The sides of an exoskeleton's shoe must close over the instep under a 60 mm strap that pulls with 230 N, yet open far enough for a therapist to put in a limp foot. With y rearward from the ankle and z up from the underside of the steel foot plate, the sole lies at z = −3 mm and the shoe is 108 mm wide; the sides run from the toe box at y = −145 to the collar at −42, and the instep rises over that length from 58.5 to 90 mm with 32 mm corners. Toe box and collar are turned in under the foot by 22 mm, the collar along its sides only, which leaves a hollow to fill, and 120 are needed a year.

Two separate sides would hang the strap's 230 N on cemented edges. Instead both are one panel that passes under the steel plate, so the pull closes on itself in a loop round the foot.

The panel is 3 mm polyester cloth, cut with a sealed edge and set over a form. Its bottom is flat for 48 mm to each side of the middle and turns up with a 3 mm inner radius, which gives the 108 mm width. At the top a flap on each side folds over the instep with 32 mm outside corners. The flaps stop 24 mm apart, and this throat opens down to the toe box. Their front edges are cut back by 20 mm toward the throat.

Tails, up to 62 mm wide, run forward and back under the foot. They fill the hollow between the turned-in margins with 1 mm to spare on each side, so that sole and plate bed evenly.

CAD program (CadQuery, mm):

```python
"""Quarters. z = 0 is the panel's underside, which lies on the sole, 3 mm below the underside of the steel foot plate."""

import math
import cadquery as cq

SHOE_HALF = 54
SHOE_TOE = -220
SHOE_HEEL = 72
VAMP_REAR, VAMP_SLOPE, VAMP_ROUND, VAMP_T = -145, 17, 32, 3
THROAT_Y = -42
THROAT_HIGH = 90
THROAT_WIDE = 24
MARGIN = 22  # lasting margin


def sin(degrees):
    return math.sin(math.radians(degrees))


def cos(degrees):
    return math.cos(math.radians(degrees))


def both_sides(points):
    """The points, then their mirror images across x = 0."""
    return [*points, *[(-x, y) for x, y in reversed(points)]]


def quarters_panel():
    """Both quarters are one panel, which passes under the steel plate: the strap's pull ends there, and not in cement.
    Tails fill the room between the lasting margins"""
    t, slope = VAMP_T, sin(VAMP_SLOPE) / cos(VAMP_SLOPE)
    rear, long = THROAT_HIGH + t - VAMP_ROUND / cos(VAMP_SLOPE), THROAT_Y - VAMP_REAR
    tail = SHOE_HALF - MARGIN - 1
    room = (
        cq.Workplane("XY")
        .box(2 * (SHOE_HALF - t), 400, 200, centered=(True, True, False))
        .edges("|Y and <Z")
        .fillet(t)
        .translate((0, 0, t))
    )
    walls = (
        cq.Workplane("YZ")
        .polyline([(VAMP_REAR, 0), (THROAT_Y, 0), (THROAT_Y, rear), (VAMP_REAR, rear - long * slope)])
        .close()
        .extrude(SHOE_HALF, both=True)
        .edges("|Y and <Z")
        .fillet(2 * t)
        .cut(room)
    )
    tails = (
        cq.Workplane("XY")
        .polyline(both_sides([(tail, SHOE_TOE + MARGIN + 1), (tail, THROAT_Y), (tail - 9, SHOE_HEEL - 8)]))
        .close()
        .extrude(t)
        .edges("|Z and <Y")
        .fillet(tail - 6)
        .edges("|Z and >Y")
        .fillet(20)
    )
    return walls.union(tails)


def instep_flap():
    """The right quarter's flap, which rolls in from the wall's sloping top and ends flat beside the throat."""
    t = VAMP_T
    rear, long = THROAT_HIGH + t - VAMP_ROUND / cos(VAMP_SLOPE), THROAT_Y - VAMP_REAR
    bend = math.radians(90) * (VAMP_ROUND - t / 2)  # length of the roll in the blank
    flat = SHOE_HALF - VAMP_ROUND - THROAT_WIDE / 2
    front = -long / cos(VAMP_SLOPE)
    front_flat = front + 20 * bend / (bend + flat)

    # x runs up the wall, square to its top edge; y runs along that edge
    root = cq.Plane(
        origin=(SHOE_HALF, THROAT_Y, rear),
        xDir=(0, -sin(VAMP_SLOPE), cos(VAMP_SLOPE)),
        normal=(-1, 0, 0),
    )
    wires = []
    for k in range(9):
        angle, y = 90 * k / 8, front + (front_flat - front) * k / 8
        corners = [(VAMP_ROUND, y), (VAMP_ROUND, 0), (VAMP_ROUND - t, 0), (VAMP_ROUND - t, y)]
        points = [root.toWorldCoords((r * sin(angle), v, VAMP_ROUND - r * cos(angle))) for r, v in corners]
        wires.append(cq.Wire.makePolygon(points, close=True))
    roll = cq.Workplane(obj=cq.Solid.makeLoft(wires))

    outline = (
        cq.Sketch()
        .polygon([(0, front_flat), (flat, front + 20), (flat, 0), (0, 0), (0, front_flat)])
        .vertices(">X")
        .fillet(8)
    )
    top = cq.Plane(
        origin=root.toWorldCoords((VAMP_ROUND, 0, VAMP_ROUND)),
        xDir=(-1, 0, 0),
        normal=(0, sin(VAMP_SLOPE), -cos(VAMP_SLOPE)),
    )
    return roll.union(cq.Workplane(top).placeSketch(outline).extrude(t))


# The quarters open along the instep, down to the toe box
flap = instep_flap()
result = quarters_panel().union(flap).union(flap.mirror("YZ"))
```
